Design the block that filters a roof-cleaning head's water and divides it between two nozzles. Measure from the filter cap's upright axis and the deck's underside, against which the block sits.
- Inlet: G1/2 hose fitting with a 28.6 mm seal, through the deck's rear wall 64 mm behind the axis, 28 mm deep. The wall has screw holes 20 mm left of the inlet, 17 mm deep, and 20 mm right, 39 mm deep. Deck and wall meet in a 4 mm inside radius.
- Basket: 15 × 24 mm, rim 18.2 mm, lifted out upward. Dirt must stay inside it.
- Cap: M20 × 1.5, 14 mm long, with a 17 × 2 O-ring on a 17.6 mm neck under its head.
- Outlets: two G1/4 fittings, one to the right 33 mm deep on the axis line, one downward at the left.
- Room: 19 mm ahead, 34 right, 54 left, 100 down.
- 3 bar, 3.7 litres a minute; 150 a year.

Acetal does not rust and takes threads well, and at 150 a year milling from solid avoids a mould.

The basket hangs on a step 28 mm down. Water enters above that step through a 7 mm passage, at about 1.6 m/s, so it must fall into the basket and leave through the mesh. The well is 17 mm wide, which gives it 1 mm all round. A 6 mm cross bore 33 mm down feeds the right outlet and meets the left one's upright bore. It leaves the well 17 mm above the floor, clear of settled grit.

The cap's mouth is 20.8 mm, which squeezes its O-ring by a fifth. The block is 46 mm deep, and 56 round the basket and the downward outlet. The well's floor is 3 mm thick: 3 bar stresses it by about 1.24 × 0.3 × (8.5/3)² = 3 N/mm².

A 5 mm step along the top rear edge clears the deck's bend. Two M5 threads face the wall.

The model, in build123d:

```python
"""Manifold. The strainer's chamber lies on the z axis, under the face z = 0."""

from build123d import *

SIDES = (-1, 1)  # left, right
DECK_Z = 210
PITCH = {4: 0.7, 5: 0.8, 6: 1, 8: 1.25}
G14 = 13.16
G14_DRILL = 11.8
G14_DEPTH = 9
G12 = 20.955
G12_DRILL = 19
LEAD_IN = 0.5
DRILL_TIP = 0.3  # a 118 degree point, per diameter
PLATE = 4
DECK_W = 130
UNDER_DECK = DECK_Z - PLATE
WALL_Y = DECK_W / 2 - PLATE  # inner face of the rear wall
CAP_AT = (-246, -3)
INLET_Z = 178
MANIFOLD_SCREW = (20, -11)
WATERWAY = 6
MANIFOLD_X, MANIFOLD_H, MANIFOLD_NOSE, MANIFOLD_STEP = (-29, 26), 46, 16, 5
MANIFOLD_L = WALL_Y - CAP_AT[1]
SUMP_REACH, SUMP_H, SUMP_R = 13, 56, 3  # the block is deeper round the basket
CHAMBER_D, SEAT_DEPTH, WELL_D, WELL_DEPTH = 18.5, 28, 17, 53  # water enters above the basket's seat and leaves below it, well over the floor
OUTLET_DEPTH, OUTLET_X, INLET_BORE, INLET_RISE = 33, -19, 7, 5.5
CAP_THREAD = 20
CAP_GLAND = (20.8, 4)
DOWN = (Align.CENTER, Align.CENTER, Align.MAX)


def outline(points, plane=Plane.XY):
    """A polygon through (u, v) or (u, v, corner radius)."""
    with BuildSketch() as sketch:
        with BuildLine():
            Polyline(*[p[:2] for p in points], close=True)
        make_face()
        for u, v, r in (p for p in points if len(p) == 3):
            fillet(sketch.vertices().sort_by_distance((u, v, 0))[0], r)
    return plane * sketch.sketch


def drilled(*bores):
    """A blind hole down from z = 0, from (diameter, depth) pairs, ending in the drill's point."""
    line, z = [(0, 0)], 0
    for d, depth in bores:
        line, z = line + [(d / 2, z), (d / 2, -depth)], -depth
    with BuildPart() as hole:
        revolve(outline(line + [(0, z - DRILL_TIP * d)], Plane.XZ), Axis.Z)
    return hole.part


def tap_drill(m, depth):
    return round(m - PITCH[m], 1), depth + 3 * PITCH[m]


def tapped(m, depth):
    return drilled((m, depth), tap_drill(m, depth))


def bored(*bores):
    """A flat-bottomed stepped bore down from z = 0, with a lead-in at each step."""
    line, z = [(0, 0)], 0
    for d, depth in bores:
        line, z = line + [(d / 2 + LEAD_IN, z), (d / 2, z - LEAD_IN), (d / 2, -depth)], -depth
    with BuildPart() as bore:
        revolve(outline(line + [(0, z)], Plane.XZ), Axis.Z)
    return bore.part


def facing(origin, way):
    """A place whose z axis points that way."""
    return Location(Plane(origin=origin, z_dir=way))


WALL_SCREWS = [(CAP_AT[0] + side * MANIFOLD_SCREW[0], INLET_Z + side * MANIFOLD_SCREW[1]) for side in SIDES]
PORT_DRILL = 12
INLET = facing((0, MANIFOLD_L, INLET_Z - UNDER_DECK), (0, 1, 0))
INLET_PASSAGE = Pos(0, 0, INLET_RISE) * INLET
MANIFOLD_TAPS = [Pos(x - CAP_AT[0], 0, z - INLET_Z) * INLET for x, z in WALL_SCREWS]
INLET_THREAD, INLET_DRILL, CAP_TAP, MANIFOLD_TAP = 13, 17, 16, 14
OUTLETS = [facing((OUTLET_X, 0, -SUMP_H), (0, 0, -1)), facing((MANIFOLD_X[1], 0, -OUTLET_DEPTH), (1, 0, 0))]
OUTLET_WAYS = [(INLET_BORE, SUMP_H - OUTLET_DEPTH), (WATERWAY, MANIFOLD_X[1] - OUTLET_X)]  # the second crosses the well and meets the first
SUMP_OUTLINE = [(MANIFOLD_X[0], -MANIFOLD_NOSE), (SUMP_REACH, -MANIFOLD_NOSE), (SUMP_REACH, SUMP_REACH, SUMP_R), (MANIFOLD_X[0], SUMP_REACH)]


def manifold_plan(end):
    left, right = MANIFOLD_X
    return outline([(left, -MANIFOLD_NOSE), (right, -MANIFOLD_NOSE), (right, end), (left, end)])


with BuildPart() as manifold:
    extrude(manifold_plan(MANIFOLD_L), MANIFOLD_H, dir=(0, 0, -1))
    extrude(outline(SUMP_OUTLINE), SUMP_H, dir=(0, 0, -1))
    with Locations((0, MANIFOLD_L, 0)):
        Box(2 * MANIFOLD_L, 2 * MANIFOLD_STEP, 2 * MANIFOLD_STEP, mode=Mode.SUBTRACT)  # clears the deck's bend
    add(bored(CAP_GLAND), mode=Mode.SUBTRACT)
    for d, depth in ((CAP_THREAD, CAP_TAP), (CHAMBER_D, SEAT_DEPTH), (WELL_D, WELL_DEPTH)):
        Cylinder(d / 2, depth, align=DOWN, mode=Mode.SUBTRACT)
    with Locations(INLET):
        add(drilled((G12, INLET_THREAD), (G12_DRILL, INLET_DRILL)), mode=Mode.SUBTRACT)
    with Locations(INLET_PASSAGE):
        Cylinder(INLET_BORE / 2, MANIFOLD_L, align=DOWN, mode=Mode.SUBTRACT)
    with Locations(MANIFOLD_TAPS):
        add(tapped(5, MANIFOLD_TAP), mode=Mode.SUBTRACT)
    for outlet, way in zip(OUTLETS, OUTLET_WAYS):
        with Locations(outlet):
            add(drilled((G14, G14_DEPTH), (G14_DRILL, PORT_DRILL)), mode=Mode.SUBTRACT)
            add(drilled(way), mode=Mode.SUBTRACT)

result = manifold.part
```
